Please design the piston for a double-acting air cylinder of 40 mm bore, 5 mm stroke, up to 0.6 MPa and 60 cycles a minute. All positions (mm) are measured forward from its rear stop.

The rear stop is a cap boss 22 across. The front stop is the floor of a 28 recess at 18; round it the cylinder's end face is at 17. Front air enters between 15.5 and 17 and must never be covered. The bore is full size only from 1.2 forward.

It drives a hollow steel stem, 19.92 in diameter down to 8.5, then with an M16 × 1 male thread from 6.5 to 0.5. Air must not leak along that joint, which is tightened from the rear inside the cylinder. A fixed 11.4 tube runs through the stem. Thrust is 693 N forward and 565 N back. Switches outside the cylinder must be able to sense the piston. Yearly need: 1,000.

The stroke and the two stops fix the length: 18 − 5 = 13 mm. The rim may be only 10.5 mm thick, or it would cover the front air inlet at the end of the stroke. A 27 mm hub makes up the other 2.5 mm and lands in the recess.

I turn it from 6061-T6 to keep the moving mass low, with rim, grooves, seat and thread in one chucking so that they are concentric. Hard anodising protects the rim, which is 39.9 mm and rubs the bore.

- The double-acting seal's groove is centred 3 mm from the rear, ahead of the widened bore.
- A second groove, 3 mm wide, takes a ring of magnetic rubber for the switches.
- The stem centres in a 20 mm seat, 4.5 deep, with an O-ring groove in its wall. The M16 thread only clamps.
- Two 3 mm holes in the rear face take a pin spanner.

CAD program (CadQuery, mm):

```python
"""Piston. Origin: the middle of its rear face."""

import math
import cadquery as cq

RUN = 0.08  # by how much the stem is thinner than its 20 mm seat
EDGE = 0.3
DRILL_POINT = 140  # carbide drills
M16_D = 16
PISTON_SEAL_DEPTH, PISTON_SEAL_W = 4.5, 3
PISTON_RING_DEPTH, PISTON_RING_W = 1.15, 2
BORE = 40
PISTON_D, PISTON_T, HUB_D, HUB_H, STEM_SEAT = 39.9, 10.5, 27, 2.5, 4.5
PISTON_SEAL_Z = 3
MAGNET_Z = 7.2
MAGNET_W = 3
MAGNET_BORE = 35
SPANNER_D, SPANNER_DEPTH, SPANNER_CIRCLE = 3, 4, 24
PISTON_L = PISTON_T + HUB_H
PISTON_RING_Z = PISTON_L - STEM_SEAT / 2
STEM_D = 20


def groove(inner, outer, z, width):
    """The room of a ring groove, centred on z."""
    return cq.Workplane(origin=(0, 0, z - width / 2)).circle(outer / 2).circle(inner / 2).extrude(width)


def bore_gland(depth, width, shaft, z):
    return groove(shaft - 1, shaft + 2 * depth, z, width)


def shaft_gland(depth, width, bore, z):
    return groove(bore - 2 * depth, bore + 1, z, width)


def point_length(d):
    return d / 2 / math.tan(math.radians(DRILL_POINT / 2))


def blind_hole(d, depth):
    """A chamfered hole up from z = 0 that ends in the drill's point."""
    return (
        cq.Workplane("XZ")
        .polyline([(0, 0), (d / 2 + EDGE, 0), (d / 2, EDGE), (d / 2, depth), (0, depth + point_length(d))])
        .close()
        .revolve(360, (0, 0), (0, 1))
    )


piston = (
    cq.Workplane()
    .circle(PISTON_D / 2)
    .extrude(PISTON_T)
    .edges("%CIRCLE")
    .chamfer(EDGE)
    .faces(">Z")
    .workplane()
    .circle(HUB_D / 2)
    .extrude(HUB_H)
    .faces(">Z")
    .workplane()
    .cboreHole(M16_D, STEM_D, STEM_SEAT)
)
piston = piston.faces(">Z").edges().chamfer(EDGE)
# both ends of the thread
piston = piston.edges("%CIRCLE").edges(cq.selectors.RadiusNthSelector(0)).chamfer(EDGE)

piston = (
    piston.cut(shaft_gland(PISTON_SEAL_DEPTH, PISTON_SEAL_W, BORE, PISTON_SEAL_Z))
    .cut(groove(MAGNET_BORE, BORE, MAGNET_Z, MAGNET_W))
    .cut(bore_gland(PISTON_RING_DEPTH, PISTON_RING_W, STEM_D - RUN, PISTON_RING_Z))
)
for x in (SPANNER_CIRCLE / 2, -SPANNER_CIRCLE / 2):
    piston = piston.cut(blind_hole(SPANNER_D, SPANNER_DEPTH).translate((x, 0, 0)))

result = piston
```
